A towing tongue is welded to the outside of a robot's thin, leaning stern wall, and this stiffener stands inside the wall in line with one of the tongue's two ribs. With x rearward and z up from the sand, the floor's inner face is at z 51 and the deck's underside at z 365. The wall's inner face runs from (957, 51) to (830, 365), with inside bends of 4 mm radius at the foot and 24 mm at the top. A floor rib 30 mm high ends at x 826. The tongue's rib pulls on the wall between z 267 and 321 with up to 0.9 kN. The hull is welded aluminium, dry inside; 80 pieces are needed a year.

The pull lands near the top of a 3 mm wall, so it has to be spread to deck and floor. A flat plate on edge does that. I cut it from 6 mm 5052-H32 by laser, and it needs no bending.

The upright follows the wall and is 44 mm deep along x, 41 mm square to the wall. Taken as a bar held at floor and deck, 895 N at 71 mm from the top gives 895 x 71 x 243 / 314 = 49 N m. With a section modulus of 6 x 41² / 6 = 1,680 mm³ that is about 29 MPa.

At the foot the plate turns forward as a 30 mm strip and runs up to the floor rib, whose height it matches. The two corners at the wall are cut off, 15 x 10 mm below and 20 x 20 mm above, so the plate clears both bends and seats on flat sheet.

CAD program (FreeCAD, mm):

```python
"""Stern frame. Inside the stern, behind a rib of the tongue; its foot runs on to the rear floor rib.
Drawn lying flat: x runs rearward as in the hull, y is the height above the sand, and z is the plate's thickness."""

import math
import FreeCAD as App
import Part
from FreeCAD import Vector

PLATE = 6
SKIN = 3
FLOOR_Z = 48
DECK_Z = 368
STERN_X = 832
STERN = 22
FLOOR_RIB_H, FRAME_DEEP, SNIPE = 30, 44, 10  # stiffeners of floor and stern
HATCH_X = 565
FLOOR_BAR = (510, 25, 15)


def tan(angle):
    return math.tan(math.radians(angle))


def wall(z, inward=0):
    return Vector(STERN_X - SKIN / math.cos(math.radians(STERN)) + (DECK_Z - z) * tan(STERN) - inward, z, 0)


low, high, toe = FLOOR_Z + SKIN, DECK_Z - SKIN, HATCH_X + FLOOR_BAR[0] / 2 + PLATE
points = [
    Vector(toe, low, 0),
    wall(low, 1.5 * SNIPE),
    wall(low + SNIPE),
    wall(high - 2 * SNIPE),
    wall(high, 2 * SNIPE),
    wall(high, FRAME_DEEP),
    wall(low + FLOOR_RIB_H, FRAME_DEEP),
    Vector(toe, low + FLOOR_RIB_H, 0),
]
frame = Part.Face(Part.makePolygon(points + points[:1])).extrude(Vector(0, 0, PLATE))

result = frame
Part.show(result)
```
